The lower end of a turntable's pan shaft runs at up to 25 rpm in a 95 x 120 x 13 mm ball bearing, and this part holds that bearing's outer ring. The ring must be free to slide, as other bearings locate the shaft; side load is about 1000 N in normal running. Heights are from the spindle housing's lower face. The housing is 200 mm across there, with a 180 mm bore and six M5 threads on a 190 mm circle. The bearing lies 0 to 13 mm below that face. An encoder read head needs a flat seat 14 mm below it, with two M3 threads 28 mm apart, on a line that passes 66.8 mm from the axis. A dust cover with a 160 mm bore fits underneath on four M3 screws on a 168 mm circle. The inside is dry. Yearly need: 40.

Three things must share the shaft's axis: the bearing's bore, the spigot in the housing and the read head's seat. A ring turned from 6061 gives all three, with few holes left for the mill.

A 5 mm spigot centres it in the housing's 180 mm bore, and a 12 mm flange takes the six M5 screws. The 120 mm bore runs straight through for 19 mm with no shoulder. Bored to H7, 0 to 0.035 mm over size, it lets the bearing's outer ring slide either way as the shaft warms, and still supports its full 13 mm width.

Underneath, a step 159.9 mm across and 2 mm high does two jobs: it centres the dust cover and its face is the read head's seat. The dust cover's M3 threads are 10.5 mm deep. They lie under the spigot, where the metal is 17 mm thick, so the drill doesn't break through.

The part in build123d (millimetres):

```python
"""Lower carrier. Its z = 0 lies 129 mm above the housing's lower face, and z points up."""

import math
from typing import NamedTuple
from build123d import *

FLIP = Rot(X=180)
LEFT, RIGHT = SIDES = (-1, 1)
PITCH = {2: 0.4, 3: 0.5, 4: 0.7, 5: 0.8, 6: 1, 8: 1.25, 10: 1.5}  # ISO 261 coarse
TAP_DRILL = {2: 1.6, 3: 2.5, 4: 3.3, 5: 4.2, 6: 5, 8: 6.8, 10: 8.5}
CLEARANCE = {2: 2.4, 3: 3.4, 4: 4.5, 5: 5.5, 6: 6.6, 8: 9}  # ISO 273 medium
COUNTERBORE = {4: 10, 5: 10, 6: 11, 8: 14}
COUNTERSINK = 2.25  # x d, for ISO 10642
DRILL_POINT, REAM_STOCK = 140, 0.2
LEAD_IN = 0.5
WIDE_PILOT_PLAY = 0.1
DRAFT = 1


class Holes(NamedTuple):
    """A pattern of holes. Each place lies in a mouth, with its z pointing out of the metal."""
    kind: str  # drill, tap, ream, counterbore or countersink
    size: float  # the screw's size; for drill and ream, the diameter
    depth: float
    places: list
    through: bool = False
    head: float = 0  # depth of a counterbore
    fine: float = 0  # pitch of a fine thread


class Turned(NamedTuple):
    """A turned shape from its bottom upward, as steps (diameter, up to z)."""
    bottom: float
    outside: list
    inside: list
    grooves: tuple = ()  # (root diameter, from z, width)
    chamfers: tuple = ()  # (diameter, z, size) where the lead-in is larger
    rounds: tuple = ()  # (diameter, z, radius)


class Bearing(NamedTuple):
    bore: float
    outer: float
    width: float
    ball: float
    balls: int


class Motor(NamedTuple):
    outer: float
    stack: float
    gap_d: float
    bore: float
    rim: float = 3
    winding: float = 8
    air: float = 0.6
    overhang: float = 2
    slots: int = 36
    poles: int = 42
    magnet: float = 3
    hall_board: float = 0


def spaced(count, start=0):
    return [start + k * 360 / count for k in range(count)]


def around(radius, angles, z, under=False):
    """Places on a bolt circle."""
    return [Rot(Z=a) * Pos(radius, 0, z) * (FLIP if under else Location()) for a in angles]


def at(points, z, under=False):
    return [Pos(x, y, z) * (FLIP if under else Location()) for x, y in points]


def lean(height, angle=DRAFT):
    return height * math.tan(math.radians(angle))


def on(frame, places):
    return [frame * p for p in places]


LOW_BEARING = Bearing(95, 120, 13, 7.1, 29)  # 61819
AZ_MOTOR = Motor(180, 50, 136, 100, rim=8)
HOUSING_D = 200
HOUSING_FOOT = -129
CARRIER_T, CARRIER_SPIGOT, CARRIER_STEP, CARRIER_R = 12, 5, 2, 95
CARRIER_FACE = HOUSING_FOOT - CARRIER_T
DUST_BORE = 160
DUST_R = 84
AZ_SCALE_D = 115
HEAD = (17, 36, 16)
HEAD_GAP = 0.8
HEAD_SCREW_Y = 14
AZ_HEAD_X = AZ_SCALE_D / 2 + HEAD_GAP + HEAD[0] / 2
HOUSING_CARRIER_TAPS = Holes("tap", 5, 10, around(CARRIER_R, spaced(6, 30), HOUSING_FOOT, True))
LOW_CARRIER = Turned(CARRIER_FACE - CARRIER_STEP, [(DUST_BORE - WIDE_PILOT_PLAY, CARRIER_FACE), (HOUSING_D, HOUSING_FOOT), (AZ_MOTOR.outer, HOUSING_FOOT + CARRIER_SPIGOT)],
                     [(LOW_BEARING.outer, HOUSING_FOOT + CARRIER_SPIGOT)])
CARRIER_BOLT_HOLES = Holes("drill", CLEARANCE[5], CARRIER_T, on(Pos(Z=-CARRIER_T), HOUSING_CARRIER_TAPS.places), True)
CARRIER_DUST_TAPS = Holes("tap", 3, 10.5, around(DUST_R, spaced(4, 15), CARRIER_FACE, True))
CARRIER_HEAD_TAPS = Holes("tap", 3, 7, at([(AZ_HEAD_X, s * HEAD_SCREW_Y) for s in SIDES], LOW_CARRIER.bottom, True))
LOW_CARRIER_HOLES = (CARRIER_BOLT_HOLES, CARRIER_DUST_TAPS, CARRIER_HEAD_TAPS)


def drill_size(holes):
    if holes.kind == "tap":
        return holes.size - holes.fine if holes.fine else TAP_DRILL[holes.size]
    if holes.kind == "ream":
        return round(holes.size, 1) - REAM_STOCK
    return holes.size if holes.kind == "drill" else CLEARANCE[holes.size]


def drill_depth(holes):
    """The full diameter of a blind hole runs three pitches past its thread."""
    return holes.depth + (0 if holes.through else {"tap": 3 * PITCH.get(holes.size, 1), "ream": 1}.get(holes.kind, 0))


def drill_tip(d):
    return lean(d / 2, 90 - DRILL_POINT / 2)


def hole_shape(holes):
    drill, deep = drill_size(holes) / 2, drill_depth(holes)
    if holes.kind in ("tap", "ream"):
        points = [(holes.size / 2, 0), (holes.size / 2, -holes.depth)] + ([] if holes.through else [(drill, -holes.depth), (drill, -deep)])
    elif holes.kind == "counterbore":
        wide = COUNTERBORE[holes.size] / 2
        points = [(wide, 0), (wide, -holes.head), (drill, -holes.head), (drill, -deep)]
    elif holes.kind == "countersink":
        wide = COUNTERSINK * holes.size / 2
        points = [(wide, 0), (drill, drill - wide), (drill, -deep)]
    else:
        points = [(drill, 0), (drill, -deep)]
    with BuildPart(mode=Mode.PRIVATE) as shape:
        with BuildSketch(Plane.XZ):
            Polygon((0, -deep - (0 if holes.through else drill_tip(2 * drill))), *points[::-1], (0, 0), align=None)
        revolve(axis=Axis.Z)
    return shape.part


def drill(*patterns):
    """Sinks the hole patterns into the part that is being built."""
    for holes in patterns:
        shape = hole_shape(holes)
        with Locations(*holes.places):
            add(shape, mode=Mode.SUBTRACT)


def near(sketch, x, y):
    return sketch.vertices().sort_by_distance((x, y, 0))[0]


def half_section(shape):
    """The half section of a turned shape, x being the radius, with a lead-in on each outside corner."""
    def stairs(steps):
        levels = [shape.bottom] + [z for _, z in steps]
        return [(d / 2, z) for (d, top), foot in zip(steps, levels) for z in (foot, top)]

    points = stairs(shape.outside) + stairs(shape.inside)[::-1]
    special = [(d / 2, z) for d, z, _ in shape.chamfers + shape.rounds]
    with BuildSketch(mode=Mode.PRIVATE) as section:
        Polygon(*points, align=None)
        for a, b, c in zip(points[-1:] + points[:-1], points, points[1:] + points[:1]):
            outside_corner = (b[0] - a[0]) * (c[1] - b[1]) > (b[1] - a[1]) * (c[0] - b[0])
            if outside_corner and b[0] and min(math.dist(a, b), math.dist(b, c)) > 2 * LEAD_IN and all(math.dist(b, s) > LEAD_IN for s in special):
                chamfer(near(section, *b), LEAD_IN)
        for d, z, size in shape.chamfers:
            chamfer(near(section, d / 2, z), size)
        for d, z, radius in shape.rounds:
            fillet(near(section, d / 2, z), radius)
        for root, z, width in shape.grooves:
            with Locations((root / 2, z)):
                Rectangle(root, width, align=(Align.MIN, Align.MIN), mode=Mode.SUBTRACT)
    return section.sketch


def turn(shape):
    """Revolves a turned shape into the part that is being built."""
    revolve(Plane.XZ * half_section(shape), Axis.Z)


with BuildPart() as carrier:
    turn(LOW_CARRIER)
    drill(*LOW_CARRIER_HOLES)

result = carrier.part
```
